Under a spraying drone's floor hang two battery trays, each on four of these spacers. The spacer also holds a thin plastic belly cover against the tray.

The floor's underside and the cover's inner face are 34 mm apart and parallel. From above, an M4 × 8 screw comes through the 3 mm floor. From below, on the same axis, an M4 × 12 screw comes through the tray's 3 mm ear and the 2 mm cover. A tray with its battery weighs about 2 kg, and manoeuvres or a heavy landing double that, so each spacer sees about 10 N of pull, plus some shaking sideways. It is outdoors, splashed with farm chemicals. Make it the same both ways up, since it is fitted by hand. 8,000 a year.

With 10 N of pull, strength decides nothing here; the two threads do. I turn the post from 8 mm round bar in 6061-T6. That leaves 2 mm of metal outside an M4 thread and a ring-shaped face for the floor and cover to bear on.

Length is 34 mm, the gap itself. The upper screw reaches 8 − 3 = 5 mm into the post and the lower one 12 − 3 − 2 = 7 mm. Both ends are tapped 10 mm deep in 13 mm drillings, so neither screw bottoms and the post fits either way up. The drillings leave 8 mm of solid bar between them.

The outer edges have 0.4 mm chamfers. Each end is faced, drilled and tapped in turn: the first on the bar, the second after parting off. Last, the post is anodised red and sealed, because farm chemicals pit bare aluminium.

The model, in CadQuery:

```python
"""Post."""

import cadquery as cq

FLOOR_Z = -20
POST_D = 8
BELLY_T = 2
HOOD_Z = -56
POST_L, POST_EDGE, POST_TAP, POST_DRILL = FLOOR_Z - HOOD_Z - BELLY_T, 0.4, 10, 13


def make_post():
    """Hangs belly and battery cradle from the frame; tapped M4 at both ends."""
    return (
        cq.Workplane("XY")
        .circle(POST_D / 2)
        .extrude(POST_L)
        .edges("%CIRCLE")
        .chamfer(POST_EDGE)
        .faces("<Z")
        .workplane(origin=(0, 0, 0))
        .cboreHole(2 * 1.65, 2 * 2, POST_TAP, depth=POST_DRILL)
        .faces(">Z")
        .workplane(origin=(0, 0, POST_L))
        .cboreHole(2 * 1.65, 2 * 2, POST_TAP, depth=POST_DRILL)
    )


result = make_post()
```
